Shaft for a 3 kW servo motor, 3,000 rpm at most. Zero is the flange face; rearward is positive.

| Neighbour | From–to | Size |
|---|---|---|
| Customer's coupling | −79 to −4 | 35 +0.01/0, plain |
| Oil seal | −3 to 5 | lip for 40 |
| Circlip DIN 471, 40 × 1.75 | 6.25 to 8 | groove 37.5 across, 1.85 wide |
| Front bearing, takes thrust both ways | 8 to 26 | bore 40 |
| End ring, two rotor cores, end ring | 30 to 114 | bore 47.96, shrunk on |
| Key for the cores | centred at 72 | 6 × 6 × 70 |
| Rear bearing | 124 to 139 | bore 25 |
| Encoder coupling | end face at 142.4 | 16 across, tongue for a 3 mm slot, 2.1 deep |

Loads: 2,060 N sideways at the tip, 980 N along the axis, 64 N m peak torque. The seats must run true to each other. 10,000 a year.

Bending governs. Where the 35 mm part ends it is 2,060 × 75 / 4,209 mm³ = 37 MPa. In the circlip groove, 37.5 mm across, it is 35 MPa, or about 105 with a notch factor of 3. C45 carries that in rotation, and it can be hardened under the seal.

A 52 mm collar from 26 to 30 stops the front bearing on one side and the rotor's first ring on the other. A circlip groove before the bearing takes thrust the other way. Behind the collar the diameters only fall: 48, 32, 25, 16. So cores and rear bearing slide on from behind without touching a smaller seat.

The shaft is turned, the keyway and the 3 mm slot are milled, the seal land is induction hardened, and the seats are ground between centres. The coupling slot would cut away a normal rear centre. That centre lies in a well 3 mm deep, just below the slot's 2.5 mm.

CAD program (build123d, mm):

```python
"""Shaft."""

import math
from functools import cache
from build123d import *

LEAD = 0.5  # lead-in chamfer
FRONT_BEARING, FRONT_BEARING_Z = (40, 80, 18), 8  # 6208, locates the rotor
REAR_BEARING, REAR_BEARING_Z = (25, 52, 15), 124  # 6205, floats
CLIP_GROOVE_D = 37.5
CLIP_GROOVE_W = 1.85
SHAFT_D, SHAFT_OUT, SHAFT_USABLE, SHAFT_CHAMFER, CENTRE_D = 35, 79, 75, 1, 5
COLLAR_D, CORE_SEAT_D, NECK_D, JOURNAL_FIT = 52, 48, 32, 0.01  # journals are k5
KEY_W, KEY_DEPTH, KEY_L = 6, 3.5, 70  # DIN 6885 A key, which clocks the two rotor cores
COUPLING_D = 16
COUPLING_Z = 142.4
SLOT_W = 3
SLOT_DEPTH = 2.5
REAR_CENTRE_D, CENTRE_WELL_D, CENTRE_WELL_DEPTH = 4, 9, 3  # the second centre for grinding lies sunk under the coupling's slot
STACK_Z = 34
STACK_L = 76
BALANCE_T = 4
STACK_END = STACK_Z + STACK_L
FRONT_SHOULDER_Z = FRONT_BEARING_Z + FRONT_BEARING[2]
WAVE_Z = REAR_BEARING_Z + REAR_BEARING[2]
HANG = (Align.CENTER, Align.CENTER, Align.MAX)


def lean(height, angle):
    return height * math.tan(math.radians(angle))


def section(points):
    """Half section about Z through (r, z); a third number rounds that corner."""
    with BuildSketch(Plane.XZ) as sketch:
        Polygon(*[p[:2] for p in points], align=None)
        for r, z, radius in (p for p in points if len(p) == 3):
            fillet(sketch.vertices().sort_by_distance((r, z, 0))[0], radius)
    return sketch.sketch


CORE_SEAT_END = STACK_END + BALANCE_T + 1
SHAFT_NOSE_LINE = [
    (SHAFT_D / 2 - SHAFT_CHAMFER, -SHAFT_OUT), (SHAFT_D / 2, SHAFT_CHAMFER - SHAFT_OUT), (SHAFT_D / 2, SHAFT_USABLE - SHAFT_OUT),
    (FRONT_BEARING[0] / 2 - 0.7, SHAFT_USABLE - SHAFT_OUT), ((FRONT_BEARING[0] + JOURNAL_FIT) / 2, SHAFT_USABLE - SHAFT_OUT + 1.2),
    ((FRONT_BEARING[0] + JOURNAL_FIT) / 2, FRONT_SHOULDER_Z), (COLLAR_D / 2 - 0.3, FRONT_SHOULDER_Z), (COLLAR_D / 2, FRONT_SHOULDER_Z + 0.3), (COLLAR_D / 2, STACK_Z - BALANCE_T),
]
SHAFT_TAIL_LINE = [
    (COUPLING_D / 2 - LEAD, COUPLING_Z), (COUPLING_D / 2, COUPLING_Z - LEAD), (COUPLING_D / 2, WAVE_Z + LEAD),
    (REAR_BEARING[0] / 2 - LEAD, WAVE_Z + LEAD), ((REAR_BEARING[0] + JOURNAL_FIT) / 2, WAVE_Z), ((REAR_BEARING[0] + JOURNAL_FIT) / 2, REAR_BEARING_Z),
    (NECK_D / 2 - 0.3, REAR_BEARING_Z), (NECK_D / 2, REAR_BEARING_Z - 0.3), (NECK_D / 2, CORE_SEAT_END),
    (CORE_SEAT_D / 2 - LEAD, CORE_SEAT_END), (CORE_SEAT_D / 2, CORE_SEAT_END - 1), (CORE_SEAT_D / 2, STACK_Z - BALANCE_T),
]
KEY_Z = STACK_Z + STACK_L / 2
WELL_Z = COUPLING_Z - CENTRE_WELL_DEPTH
CENTRE_TIP_Z, REAR_CENTRE_TIP_Z = lean(CENTRE_D / 2, 60) - SHAFT_OUT, WELL_Z - lean(REAR_CENTRE_D / 2, 60)


@cache
def make_shaft():
    with BuildPart() as part:
        revolve(section([(0, CENTRE_TIP_Z), (CENTRE_D / 2, -SHAFT_OUT), *SHAFT_NOSE_LINE, *reversed(SHAFT_TAIL_LINE),
                         (CENTRE_WELL_D / 2, COUPLING_Z), (CENTRE_WELL_D / 2, WELL_Z), (REAR_CENTRE_D / 2, WELL_Z), (0, REAR_CENTRE_TIP_Z)]), Axis.Z)
        with Locations((0, 0, FRONT_BEARING_Z)):
            Cylinder(COLLAR_D / 2, CLIP_GROOVE_W, align=HANG, mode=Mode.SUBTRACT)
            Cylinder(CLIP_GROOVE_D / 2, CLIP_GROOVE_W, align=HANG)
        with BuildSketch(Plane.YZ.offset(CORE_SEAT_D / 2 - KEY_DEPTH)):
            with Locations((0, KEY_Z)):
                SlotOverall(KEY_L, KEY_W, rotation=90)
        extrude(amount=KEY_DEPTH + 1, mode=Mode.SUBTRACT)
        with Locations((0, 0, COUPLING_Z)):
            Box(2 * COUPLING_D, SLOT_W, SLOT_DEPTH, align=HANG, mode=Mode.SUBTRACT)
    return part.part


result = make_shaft()
```
